Twelve coils of a servo motor are joined in star by one circuit board at the rear of the winding. Origin on the shaft's axis, y up, z to the rear; sizes in mm.
- Coil tails: 24 of 1.8 diameter, at (±3.5, 41.6) and every 30° round.
- Phase socket on the rear face: pins of 1.2 at x = -8.78, -3.7 and 1.38, y = 47.2.
- Thermistor socket: pins of 0.5 at x = 7.2 and 9.2, y = 51.2. The thermistor's own 0.6 wires arrive at (12.3, 50.3) and (14.3, 49.6).
- Both sockets' mouths are at y = 57.5 and need support up to there.
- The board rests on twelve straight insulator ribs, 27 long, 52.5 to 54 out.
- Housing: least bore radius 56; at the top a channel, x = ±12, reaches y = 58. The board must clock the stator in it.
- The rotor's shaft passes through, with a brake hub 58.4 across. The rotor's 72 mm body goes in from the front and ends 9.5 mm short of the board.
- 6 A, 20 A at peaks; 12,000 a year.

A ring fits between brake hub and housing. Its bore of 77 clears the 58.4 mm hub by 9.3 mm all round, and still leaves about 2 mm of board inside the tail holes. Its outside of 111 covers the insulators' ribs and clears the housing by 0.5 mm.

A tongue, 23 wide, rises to y = 57.5 and carries both sockets up to their mouths. It stands in the housing's channel with 0.5 mm at each side, so the same tongue clocks the stator.

Holes are 0.3 mm over the coil tails, 0.2 over the socket pins and 0.1 over the thermistor's wires. All 24 tails must enter together, which is why theirs have the most play.

The board is FR4, 1.6 mm thick, with four layers of heavy copper: one for each phase and one for the star point.

The part in CadQuery (millimetres):

```python
"""Connection board."""

import math
import cadquery as cq

SLOTS = 12
TAIL_SPOT = (3.5, 41.6)
BOARD_D, BOARD_BORE, BOARD_THICK = 111, 77, 1.6
TONGUE_WIDE, TONGUE_TOP = 23, 57.5  # stands in the housing's channel, and so clocks the stator
TAIL_HOLE, PHASE_HOLE, PTC_HOLE = 2.1, 1.4, 0.7
PTC_PADS = ((12.3, 50.3), (14.3, 49.6))
PHASE_SOCKET, PTC_SOCKET = (15.2, 8.6, 12, 3, 5.08), (5.9, 4.8, 8, 2, 2)
PHASE_SOCKET_Y = -3.7
PTC_SOCKET_Y = 8.2
PIN_INSET = 1.7


def polar(radius, angle):
    return radius * math.cos(math.radians(angle)), radius * math.sin(math.radians(angle))


def spun(point, angle):
    return polar(math.hypot(*point), math.degrees(math.atan2(point[1], point[0])) + angle)


def poles(socket):
    """Where the contacts of an inner socket lie along its width."""
    return [socket[4] * (k - (socket[3] - 1) / 2) for k in range(socket[3])]


SLOT_ANGLE = 360 / SLOTS
TAIL_SPOTS = [spun((s * TAIL_SPOT[0], TAIL_SPOT[1]), SLOT_ANGLE * k) for k in range(SLOTS) for s in (1, -1)]
PHASE_PINS = [(PHASE_SOCKET_Y + y, TONGUE_TOP - PHASE_SOCKET[2] + PIN_INSET) for y in poles(PHASE_SOCKET)]
PTC_PINS = [(PTC_SOCKET_Y + y, TONGUE_TOP - PTC_SOCKET[2] + PIN_INSET) for y in poles(PTC_SOCKET)]


def board_blank():
    x = TONGUE_WIDE / 2
    root = math.sqrt((BOARD_D / 2) ** 2 - x**2)  # where the tongue leaves the round edge
    return (
        cq.Workplane("XY")
        .moveTo(-x, root)
        .threePointArc((0, -BOARD_D / 2), (x, root))
        .lineTo(x, TONGUE_TOP)
        .lineTo(-x, TONGUE_TOP)
        .close()
        .extrude(BOARD_THICK)
        .edges("|Z")
        .fillet(1.2)
    )


result = (
    board_blank()
    .faces(">Z")
    .workplane(origin=(0, 0, 0))
    .hole(BOARD_BORE)
    .pushPoints(TAIL_SPOTS)
    .hole(TAIL_HOLE)
    .pushPoints(PHASE_PINS)
    .hole(PHASE_HOLE)
    .pushPoints([*PTC_PINS, *PTC_PADS])
    .hole(PTC_HOLE)
)
```
